Each shell of a hydraulic grapple swings on a pivot and is driven by a cylinder pin. This plate joins both pins to the shell. 600 a year, in mud.

From the pivot axis, outward and up in mm:
- pivot pin, 35 mm, at 0, 0
- cylinder pin, 30 mm, at 30, 98
- shell tube, 60 mm, at 71.7, 15.4
- shell skin, 6 mm thick, touching the tube's upper side and falling 11 degrees outward; it ends 4 mm inboard of the tube's axis, and a seam fills the corner between them outboard of it

Pin heads and washers up to 43 mm across bear on the plate. The frame's bearing begins 11 mm outboard of the plate's inner face. With the shell open, a frame plate stands 6 mm inboard of the pivot, from 81 mm up.

Loads on this plate: 62 kN at the cylinder pin and 86 kN at the pivot.

The 11 mm space allows 10 mm of plate and 1 mm of running gap, so strength has to come from the steel. Round the cylinder pin I can afford a lobe of 26 mm radius, which leaves 11 mm on each side of the hole: 62 kN / (2 x 11 x 10) = 282 MPa. The pivot's 30 mm lobe sees 344 MPa. Wear steel of 450 HB yields at about 1,100 MPa.

The plate reaches round the tube with a 60.4 mm hole, open only at the skin, so the tube can't peel away. A slot lets the skin through. A short foot grips it from above, and a gusset runs under it to 48 mm from the tube's axis. The corner between tube and skin is cut back 21 mm, to pass the seam there.

The outline is laser cut. Both pin holes are bored to size after welding, because the heat moves them.

CAD program (CadQuery, mm):

```python
"""Crank ear."""

import math
import cadquery as cq

CRANK = (30, 98)
PIN_D = 30
PIVOT_D = 35
FIT_UP = 0.4  # on the diameter of a cut hole that takes a welded piece
SKIN_T, SKIN_R, SKIN_CENTRE, SKIN_SLOPE = 6, 105, (139, -68), 11
SKIN_TOP, SKIN_LAP = 82, 4  # straight from the curve to the tube, and on past it
TUBE_D = 60
EAR_T = 10
EAR_R = 30
CRANK_R = 26
EAR_SADDLE_R = 43
EAR_FOOT = 12
EAR_RELIEF, EAR_GUSSET = 21, 48  # from the tube's axis along the skin's underside
ALONG = cq.Vector(math.cos(math.radians(SKIN_SLOPE)), -math.sin(math.radians(SKIN_SLOPE)))
ACROSS = cq.Vector(-ALONG.y, ALONG.x)
TUBE = cq.Vector(SKIN_CENTRE) - ALONG * SKIN_TOP + ACROSS * (SKIN_R - SKIN_T - TUBE_D / 2)


def belt(wheels):
    """The outline of a belt laid anticlockwise round (x, y, radius); a negative radius is a hollow, 0 a corner."""
    runs = []
    for (x0, y0, r0), (x1, y1, r1) in zip(wheels, wheels[1:] + wheels[:1]):
        way = math.atan2(y1 - y0, x1 - x0) - math.asin((r1 - r0) / math.hypot(x1 - x0, y1 - y0))
        out = cq.Vector(math.sin(way), -math.cos(way))
        runs.append((cq.Vector(x0, y0) + out * r0, cq.Vector(x1, y1) + out * r1))
    outline = cq.Workplane("XY").moveTo(runs[0][0].x, runs[0][0].y)
    for (_, b), (c, _) in zip(runs, runs[1:] + runs[:1]):
        outline = outline.lineTo(b.x, b.y)
        if (c - b).Length > 1e-6:
            outline = outline.tangentArcPoint((c.x, c.y), relative=False)
    return outline.close()


PIVOT = (0, 0)
wheels = [(*CRANK, CRANK_R), (*PIVOT, EAR_R)]
bores = {CRANK: PIN_D, PIVOT: PIVOT_D}
thickness = EAR_T

under = TUBE_D / 2 - FIT_UP
saddle = (TUBE.x, TUBE.y, EAR_SADDLE_R)
gusset = TUBE + ALONG * EAR_GUSSET + ACROSS * under
toe = TUBE + ALONG * EAR_FOOT + ACROSS * (EAR_SADDLE_R - 1)

# room for the tube, the relief beside it, the skin and all beyond the foot
room = (
    cq.Workplane(cq.Plane(origin=TUBE, xDir=ALONG, normal=(0, 0, 1)))
    .circle((TUBE_D + FIT_UP) / 2)
    .extrude(thickness)
    .moveTo(0, 0)
    .rect(EAR_RELIEF, under, centered=False)
    .extrude(thickness)
    .moveTo(-SKIN_LAP - FIT_UP, under)
    .rect(TUBE_D, SKIN_T + FIT_UP, centered=False)
    .extrude(thickness)
    .moveTo(EAR_FOOT, under)
    .rect(TUBE_D, TUBE_D, centered=False)
    .extrude(thickness)
)

part = belt([saddle, (gusset.x, gusset.y, 0), (toe.x, toe.y, 0), *wheels]).extrude(thickness).cut(room)
for place, d in bores.items():
    part = part.cut(cq.Workplane("XY").moveTo(*place).circle(d / 2).extrude(thickness))

result = part
```
